Five contact pins on a motor's stator must stand exactly where a circuit board plugs onto them. This block holds them. Heights are from the stator's coated end, radii from the motor's axis.
- Pins: 1 mm thick, 8 mm long, knurled, at radius 15.4, 13.5° apart. They stand from 0.35 to 8.35; wires are soldered to the lower ends.
- Stator: two 1.3 mm holes at radius 15.1, 35° each side of the middle pin. Coils rise to 1.15 outside radius 16.35.
- Housing: a wall from 1.65 to 3.25 with a curved slot 3.2 mm wide on radius 15.4, 70° between its end centres. The block enters it blind and sets the stator's angle.
- Board: underside at 6.55. It is pushed on and pulled off for service.
- Windings reach 120 °C; the pins carry up to 8 A at 24 V.
- 3,000 a year are needed.

Pin positions matter most, so the plastic is moulded round the pins while the tool holds them. PBT with 30% glass stays stiff beside a 120 °C winding and insulates. The plain grade burns, so it must be a flame-retardant one, rated V-0.

The body is a curved bar 3 mm wide, 0.1 mm clear on each side in the housing's slot. It is 2 mm thick, so it passes right through the 1.6 mm wall. The upper edge has a 0.5 mm chamfer, because the block has to find the slot unseen.

Two posts lift the body 1.25 mm off the stator. That clears the coils by 0.1 mm and leaves the pins' tails open for soldering. Each post ends in a 1.2 mm peg, 1.5 mm long, for the stator's 1.3 mm holes. The posts sit at the far ends of the arc, which gives the pegs the longest base against twist and supports the bar when the board is pushed on. The pegs are loose in their holes, so pegs and posts are glued to the stator. The glue keeps the block down when the board is pulled off. It also keeps the bar from tipping onto the coils when the board is pushed on, because the pins stand on average 2.2 mm outside the line between the posts.

The part in FreeCAD (millimetres):

```python
"""Terminal block. Stands on the stator core on two pegged posts; the wires are soldered to the pins' tails between them. Origin on the motor's axis, level with the bar's underside, 1.25 mm above the stator's coated end."""

from math import cos, radians, sin
import FreeCAD as App
import Part
from FreeCAD import Vector

FINE_EDGE = 0.2
LEAD_IN = 0.5
TERMINAL_D = 1
TERMINAL_R = 15.4
TERMINAL_PITCH = 13.5
TERMINAL_ANGLES = [90 - (k - 2) * TERMINAL_PITCH for k in range(5)]
BLOCK_W = 3
BLOCK_T = 2
BLOCK_SPAN = 70
BLOCK_ENDS = (90 - BLOCK_SPAN / 2, 90 + BLOCK_SPAN / 2)
POST_D = 2
POST_H = 1.25
POST_R = 15.1
PEG_D = 1.2
PEG_L = 1.5


def polar(r, angle, z=0):
    return Vector(r * cos(radians(angle)), r * sin(radians(angle)), z)


def rims(piece, *places):
    """The circular edges at (diameter, z)."""
    return [e for e in piece.Edges if isinstance(e.Curve, Part.Circle)
            and any(abs(e.Curve.Radius - d / 2) < 1e-4 and abs(e.Curve.Center.z - z) < 1e-4
                    for d, z in places)]


def block_outline():
    """The terminal block from above."""
    start, end = BLOCK_ENDS
    inner = TERMINAL_R - BLOCK_W / 2
    outer = TERMINAL_R + BLOCK_W / 2
    start_tip = polar(TERMINAL_R, start) + polar(BLOCK_W / 2, start - 90)
    end_tip = polar(TERMINAL_R, end) + polar(BLOCK_W / 2, end + 90)
    arcs = [
        Part.Arc(polar(outer, start), polar(outer, 90), polar(outer, end)),
        Part.Arc(polar(outer, end), end_tip, polar(inner, end)),
        Part.Arc(polar(inner, end), polar(inner, 90), polar(inner, start)),
        Part.Arc(polar(inner, start), start_tip, polar(outer, start)),
    ]
    return Part.Face(Part.Wire([a.toShape() for a in arcs]))


block = block_outline().extrude(Vector(0, 0, BLOCK_T))
block = block.makeChamfer(LEAD_IN, [e for e in block.Edges if abs(e.CenterOfMass.z - BLOCK_T) < 1e-4])

posts = []
for angle in BLOCK_ENDS:
    posts.append(Part.makeCylinder(POST_D / 2, POST_H, polar(POST_R, angle, -POST_H)))
    posts.append(Part.makeCylinder(PEG_D / 2, POST_H + PEG_L, polar(POST_R, angle, -POST_H - PEG_L)))
block = block.multiFuse(posts).removeSplitter()
block = block.makeChamfer(FINE_EDGE, rims(block, (PEG_D, -POST_H - PEG_L)))

holes = [Part.makeCylinder(TERMINAL_D / 2, BLOCK_T + 2, polar(TERMINAL_R, a, -1)) for a in TERMINAL_ANGLES]
block = block.cut(holes)

result = block
Part.show(result)
```
